Staff fill the robot's 16 L tank through a screw cap on top. Your part joins cap and tank, and it also stops the tank from lifting out of its seat.

Datum: the tank's top face, round the filler's axis.
- Tank: HDPE, 4 mm wall, with a 70 mm hole.
- Cap: M64 x 3 male thread on a plug 16 mm long. It closes on a flat seal, 58 mm inside and 78 mm outside, and should sit just above the cover.
- Cover: its underside is 14.1 mm above the datum and its top 17.1 mm, with an 86 mm hole. A rubber ring 1.5 mm thick under it has an 81 mm bore and must grip your part, to keep spills out.

Upward load from the tank: 200 N. The joint to the tank must be tight against chlorine and peroxide disinfectant for good. 300 a year.

A permanent tight joint to an HDPE tank means welding, and HDPE welds best to its own kind. The neck is therefore turned from HDPE tube and spin-welded on. Its stub, 69.8 mm wide and 3 mm long, centres it in the tank's hole, and a 94 mm flange gives the weld its face.

The flange is also the hold-down. It is wider than the cover's 86 mm hole by 4 mm all round. At 10.5 mm high it ends 2.1 mm below the rubber ring, so the tank sits freely but can't climb out. A pull of 200 N on that overlap of 1,130 mm² makes 0.2 MPa.

Above the flange the neck is 82 mm across, so the 81 mm rubber ring grips it. It ends 17 mm up, level with the cover's top, and offers a flat rim 7.5 mm wide for the cap's seal.

The M64 x 3 thread runs right through, which leaves no ledge inside to hold liquid.

The model, in CadQuery:

```python
"""Filler neck. Threaded right through. Its shoulder lies under the cover, which so keeps the tank down."""

import cadquery as cq

MAST_D = 82
CHAMFER = 0.5
WELD_STUB = 3
WELD_PLAY = 0.2
FILLER_HOLE = 70
NECK_FLANGE = 94
NECK_SHOULDER = 10.5
NECK_D = MAST_D
NECK_H = 17
NECK_THREAD = 64

stub, r = (FILLER_HOLE - WELD_PLAY) / 2, NECK_THREAD / 2

# A profile of (radius, z), to be turned about z.
result = (
    cq.Workplane("XZ")
    .polyline([
        (r, -WELD_STUB),
        (stub, -WELD_STUB),
        (stub, 0),
        (NECK_FLANGE / 2, 0),
        (NECK_FLANGE / 2, NECK_SHOULDER),
        (NECK_D / 2, NECK_SHOULDER),
        (NECK_D / 2, NECK_H - 1),
        (NECK_D / 2 - 1, NECK_H),
        (r + CHAMFER, NECK_H),
        (r, NECK_H - CHAMFER),
    ])
    .close()
    .revolve(360, (0, 0, 0), (0, 1, 0))
)
```
